Floor under the sheet-metal hood on a hospital stand's turret. It carries the hood, about 1.5 kg, and closes a well in the turret. Coordinates from the axis of the stand's column, on the turret's top:
- turret: M5 threads at (±82, 5) and (±82, 72); the well spans x ±68, y -46 to 48, with 12 mm corners
- hood: inside x -216 to 128, y -18 to 311; its front wall has a notch 148.8 wide and 5.4 high, centred on x = 0
- four posts in the hood, 14 across, with M5 threads that open downwards at (-190, 10), (-190, 285), (100, 285) and (-135, 140); their screws come from below
- an electronics housing rises through the floor: x ±105, y 95 to 231
- a 3.5 mm cable comes up from the well near (-40, 15)

Wiped with disinfectant. 60 a year.

A flat part with many holes suits laser cutting, and 5052 sheet takes paint and wiping. The sheet is 5 thick: the countersinks for the posts' M5 screws go in about 2.9 from below and leave solid metal over them, so no head stands proud underneath.

The outline stays 0.5 inside the hood's walls. The well reaches further forward than the hood, so a tongue 148 wide runs out through the notch to y = -52. It laps the well's edge by 6, and its corners have an 18 radius to follow the well's 12.

The window for the electronics housing leaves 1 mm at the front and sides and 5 at the rear. Metal stays all round it, so the floor is one closed frame. A 44 mm hole passes the cable. The cut edges are deburred before painting.

The part in CadQuery (millimetres):

```python
"""Hood floor. z is measured from the ground, so the turret's top lies at z = 1142."""

import cadquery as cq

CLEAR_OF = {3: 3.4, 4: 4.5, 5: 5.5, 6: 6.6, 8: 9, 10: 11, 12: 13.5}
TURRET_X = 105
TURRET_Z = (1000, 1142)
WELL_X, WELL_Y, WELL_R, WELL_LAP = 68, (-46, 48), 12, 6  # the well over the spindle's screws; a tongue of the hood's floor closes it, and laps its edge
CASE_Z = (-95, -228)
HOOD_X = (-218, 130)
HOOD_Y = (-20, 313)
HOOD_T = 2
SHELF_T = 5
HOOD_POSTS = [(-190, 10), (-190, 285), (100, 285), (-135, 140)]
SHELF_SCREWS = [(s * 82, y) for s in (1, -1) for y in (5, 72)]
COVER_T = 3


def countersunk(part, z, spots, d):
    """For ISO 10642."""
    underside = cq.Workplane(cq.Plane((0, 0, z), (-1, 0, 0), (0, 0, -1)))
    return (
        part.copyWorkplane(underside)
        .pushPoints([(-x, y) for x, y in spots])
        .cskHole(CLEAR_OF[d], 2 * 1.12 * d, 90)
    )


TONGUE_X, TONGUE_Y = WELL_X + WELL_LAP, WELL_Y[0] - WELL_LAP

low, inset = TURRET_Z[1], HOOD_T + 0.5
near, far, half = -CASE_Z[0] - 1, -CASE_Z[1] + COVER_T + 5, TURRET_X + 1

tongue = (
    cq.Workplane("XY", origin=(0, 0, low))
    .moveTo(0, TONGUE_Y / 2)
    .rect(2 * TONGUE_X, -TONGUE_Y)
    .extrude(SHELF_T)
    .edges("|Z and <Y")
    .fillet(WELL_R + WELL_LAP)
)

part = (
    cq.Workplane("XY", origin=(0, 0, low))
    .moveTo(sum(HOOD_X) / 2, sum(HOOD_Y) / 2)
    .rect(HOOD_X[1] - HOOD_X[0] - 2 * inset, HOOD_Y[1] - HOOD_Y[0] - 2 * inset)
    .extrude(SHELF_T)
    .edges("|Z")
    .fillet(3)
    .union(tongue)
    .moveTo(0, (near + far) / 2)
    .rect(2 * half, far - near)
    .cutBlind(SHELF_T)
    .pushPoints([(-40, 15)])
    .circle(44 / 2)
    .cutBlind(SHELF_T)  # wires from the turret
    .pushPoints(SHELF_SCREWS)
    .circle(CLEAR_OF[5] / 2)
    .cutBlind(SHELF_T)
)

result = countersunk(part, low, HOOD_POSTS, 5)
```
